- Holds a frameless motor's stator and the rear shaft bearing in a robot joint, and carries the brake and electronics behind them.
- Datum: the bearing plate's rear face, z rearward. The plate's Ø85.11 spigot stands 1.5 proud.
- Joint housing: its shelf bears at z = 4 round a Ø90 bore, through which everything behind must pass. Ahead of the shelf its bore is Ø110.4.
- On a 100 circle, eight M5 (from 22.5°) and two M3 screws (90 and 270°) clamp flange and plate.
- Stator: steel, Ø85, core from z = 8 to 25, windings from 3 to 30. It may run 60 K above room temperature.
- Bearing 25 x 37 x 7 from z = 31.5, then a wave spring 0.7 high. Clutch parts turn from z = 41.5.
- At z = 37.5, all M3: board posts on a 78 circle at 52, 128, 232 and 308°, bracket screws on it at 0 and 180°, solenoid screws at x = ±11.5, y = 28. A Ø13 lead grommet for a 6 mm wall, 34 out at 260°. The bracket is centred by its Ø86 bore.
- Loads: 2 Nm on the stator; 100 N from the brake pin.
- 900 a year.

Stator and rear bearing must be concentric, so the case is a cup whose two seats are bored in one chucking. It is turned from 6061, which also leads the motor's heat to the housing.

A press fit would loosen when warm: at 60 K the bore grows 85 x 60 x 11e-6 = 0.056 more than the steel stator. I bore it to Ø85.15 and bond the stator with epoxy. That leaves 0.075 of play all round, so an arbor in the bearing bore has to centre the stator until the epoxy has set. A shoulder at z = 25 sets its depth. The wall there is 2.1, since the outside is Ø89.4 to pass the Ø90 bore. Only a short band is Ø89.96, to centre the case in the housing.

The 6 thick floor suits the grommet and gives the M3 threads two diameters. The bearing bore is Ø37.02, a sliding fit, so the wave spring can push the bearing forward; a lip behind holds the spring. A Ø85.96 step at the rear centres the bracket. The clamped flange is 4 thick and Ø110.

CAD program (CadQuery, mm):

```python
"""Large motor case. The brief's z = 0 is z = 40 here."""

from math import cos, radians, sin
import cadquery as cq

EDGE = 0.5  # lead-in chamfer
FINE_EDGE = 0.3
PILOT_PLAY = 0.04  # on diameter, off the spigot
STATOR_BOND = 0.15  # on diameter, for hot-cured epoxy
BEARING_SLIDE = 0.02  # G6
CLEAR = {3: 3.4, 5: 5.5}

bearing_d = 110
plate_end, plate, shelf = 40, 4, 6
shelf_bore, shelf_circle, shelf_bolt = 90, 100, 5
case_bolt, stator_d, stator, winding_room = 3, 85, 27, 5
ball = (25, 37, 7)
case_wall = 6
star_radius = 22
solenoid_width = 16
post, post_circle = 3, 78
lead_hole, lead_radius = 13, 34

shelf_start = plate_end + plate
shelf_end = shelf_start + shelf
stator_start = plate_end + 3
stack_end = stator_start + stator - winding_room
rear_ball = stator_start + stator + 1.5
case_end = rear_ball + case_wall
spring_start = rear_ball + ball[2]
hub_end = spring_start + 2.5
case_d = shelf_bore - 0.6
bridge_pilot = shelf_bore - 4
case_bore = stator_d + STATOR_BOND
SHELF_BOLTS = 8
BRIDGE_PILOT = 1.5
POST_ANGLES = (52, 128, 232, 308)
LEAD_ANGLE = 260
WAVE_SPRING = 0.7  # fitted height


def polar(radius, angle):
    return radius * cos(radians(angle)), radius * sin(radians(angle))


def broken(outline):
    """The corners (radius, z) of a half section given as (diameter, z) or (diameter, z, chamfer)."""
    corners, points = [cq.Vector(p[0] / 2, p[1]) for p in outline], []
    for k, p in enumerate(outline):
        here = corners[k]
        beside = (corners[k - 1], corners[(k + 1) % len(corners)])
        points += [here + (other - here).normalized() * p[2] for other in beside] if len(p) > 2 else [here]
    return [(p.x, p.y) for p in points]


# A cup round the stator; its floor holds the rear rotor bearing and carries brake, boards and encoder bridge.
shaft, seat = ball[0], ball[1] + BEARING_SLIDE
pilot, hub, winding = shelf_bore - PILOT_PLAY, ball[1] + 4, stator_d - 2
spigot, step = bridge_pilot - PILOT_PLAY, case_end - BRIDGE_PILOT - 0.5
outline = [
    (case_bore, plate_end, FINE_EDGE), (bearing_d, plate_end, FINE_EDGE), (bearing_d, shelf_start, EDGE),
    (pilot, shelf_start), (pilot, shelf_end - 1),
    (case_d, shelf_end), (case_d, step, FINE_EDGE), (spigot, step), (spigot, case_end, EDGE),
    (hub, case_end), (hub, hub_end, FINE_EDGE), (shaft + 3, hub_end, FINE_EDGE),
    (shaft + 3, spring_start + WAVE_SPRING), (seat, spring_start + WAVE_SPRING), (seat, rear_ball, FINE_EDGE),
    (winding, rear_ball), (winding, stack_end), (case_bore, stack_end),
]

flange = cq.Workplane("XY", origin=(0, 0, shelf_start))
floor = cq.Workplane("XY", origin=(0, 0, case_end))
posts = [polar(post_circle / 2, a) for a in POST_ANGLES]
bridge = [(post_circle / 2, 0), (-post_circle / 2, 0)]
ears = [(side * (solenoid_width / 2 + 3.5), star_radius + 6) for side in (-1, 1)]

result = (
    cq.Workplane("XZ")
    .polyline(broken(outline))
    .close()
    .revolve(360, (0, 0), (0, 1))
    # housing screws
    .copyWorkplane(flange)
    .polarArray(shelf_circle / 2, 180 / SHELF_BOLTS, 360, SHELF_BOLTS)
    .hole(CLEAR[shelf_bolt], plate)
    # case screws
    .copyWorkplane(flange)
    .pushPoints([(0, shelf_circle / 2), (0, -shelf_circle / 2)])
    .hole(CLEAR[case_bolt], plate)
    # post, bridge and solenoid threads
    .copyWorkplane(floor)
    .pushPoints(posts + bridge + ears)
    .hole(post, case_wall)
    # motor lead
    .copyWorkplane(floor)
    .pushPoints([polar(lead_radius, LEAD_ANGLE)])
    .hole(lead_hole, case_wall)
)
```
